Inside each vacuum bottle of our 15 kV switchgear, one contact stands still. The fixed stem holds it, leads its current out through the bottle's end cap and takes the closing force. Heights are measured from the face where the two contacts meet.

- Contact: a round seat of 22 mm, at 6.
- End cap: 1 mm sheet of Kovar, a nickel alloy that expands less than copper, with a 28 mm hole, outer face at 52. The joint must stay vacuum tight for life.
- Copper terminal: underside at 72, 10 thick, with an 11 mm hole. An M10 x 30 bolt comes down through it.
- Above the cap the stem stands in a 43 mm bore in cast epoxy.

It carries 600 A continuously and 12.5 kA for 1 s. The contact spring presses with 1,220 N. The whole bottle is brazed in one firing in a vacuum furnace. 1,800 a year.

Current and vacuum both point to oxygen-free copper: it conducts well, gives off little gas and stays sound in the brazing furnace. The stem is turned in one piece, so the only vacuum joint is the one to the cap.

- **Shank, 21.9 mm:** it stands in the contact's seat. A full 22 mm would have no play there, to go in and leave room for the braze. Its smallest section is where the tapped hole's end reaches into it, about 298 mm². That gives 600/298 = 2.0 A/mm² and 1,220/298 = 4 MPa.
- **Spigot, 27.7 x 4 mm:** it centres the stem in the cap's hole within 0.15 mm. Heated by some 780 °C for brazing, the copper widens by about 0.4 mm and the Kovar hole by only 0.2 mm, so a spigot of 28 mm would strain the cap. This one still has about 0.1 mm of play when hot.
- **Head, 40 x 20 mm:** its shoulder lies on the cap and gives the braze a broad ring. Its top fills the distance to the terminal and offers a wide contact face, while 1.5 mm stay free all round in the epoxy bore.
- **Thread:** the M10 hole is blind, so it cannot leak. It is 26 mm deep because brazing leaves the copper soft; the bolt reaches 20 mm into it, two diameters.

The model, in build123d:

```python
"""Fixed stem."""

from math import radians, sin, tan
from build123d import *

UPPER_Z = 1224
CONTACT_Z = 1152
CONTACT_T = 8
STEM_D = 22
STEM_HEAD = 40
STEM_THREAD = 25
CERAMIC_L = 136
BOTTLE_Z = 1124
CAP_H = 12
CAP_HOLE = 28
BOTTLE_TOP, BOTTLE_BOTTOM = (BOTTLE_Z + s * (CERAMIC_L / 2 + CAP_H) for s in (1, -1))
O = (0, 0)
CUT = Mode.SUBTRACT


def front(y):
    """The plane of x and z at y; it extrudes toward -y."""
    return Plane.XZ.offset(-y)


def across(axis, at):
    return {"x": Plane.YZ.offset(at), "y": front(at), "z": Plane.XY.offset(at)}[axis]


def run(section, axis, start, end, mode=Mode.ADD):
    """Extrudes a section along an axis; it is drawn in the other two, in the order x, y, z."""
    extrude(across(axis, start) * section, amount=end - start, dir=[float(axis == a) for a in "xyz"], mode=mode)


def boss(d, axis, start, end, places=(O,), mode=Mode.ADD):
    with BuildSketch() as circles:
        with Locations(*places):
            Circle(d / 2)
    run(circles.sketch, axis, start, end, mode)


def holes(d, axis, start, end, places=(O,)):
    boss(d, axis, start, end, places, CUT)


def outline(*corners):
    """A face through corners (u, v), or (u, v, radius) where rounded."""
    ends, edges = [], []
    for before, here, after in zip(corners[-1:] + corners[:-1], corners, corners[1:] + corners[:1]):
        p = Vector(*here[:2])
        if len(here) < 3 or not here[2]:
            ends.append((p, None, p))
            continue
        a, b = (Vector(*before[:2]) - p).normalized(), (Vector(*after[:2]) - p).normalized()
        half = radians(a.get_angle(b)) / 2
        ends.append((p + a * (here[2] / tan(half)), p + (a + b).normalized() * (here[2] / sin(half) - here[2]), p + b * (here[2] / tan(half))))
    for (start, middle, end), following in zip(ends, ends[1:] + ends[:1]):
        if middle is not None:
            edges.append(Edge.make_three_point_arc(start, middle, end))
        if (following[0] - end).length > 1e-6:
            edges.append(Edge.make_line(end, following[0]))
    return Face(Wire(edges))


def turn(section, mode=Mode.ADD):
    """Revolves a section (radius, z) about z."""
    revolve(Plane.XZ * section, Axis.Z, mode=mode)


cap, top = BOTTLE_TOP - CONTACT_Z, UPPER_Z - CONTACT_Z
shank, spigot = STEM_D / 2 - 0.05, CAP_HOLE / 2 - 0.15  # radii, with room for the braze in the contact's seat and for the copper to widen in the cap's hole
with BuildPart() as part:
    turn(outline((0, CONTACT_T - 2), (shank, CONTACT_T - 2), (shank, cap - 4), (spigot, cap - 4), (spigot, cap), (STEM_HEAD / 2, cap), (STEM_HEAD / 2, top, 1), (0, top)))
    holes(10, "z", top - STEM_THREAD - 1, top)

result = part.part
```
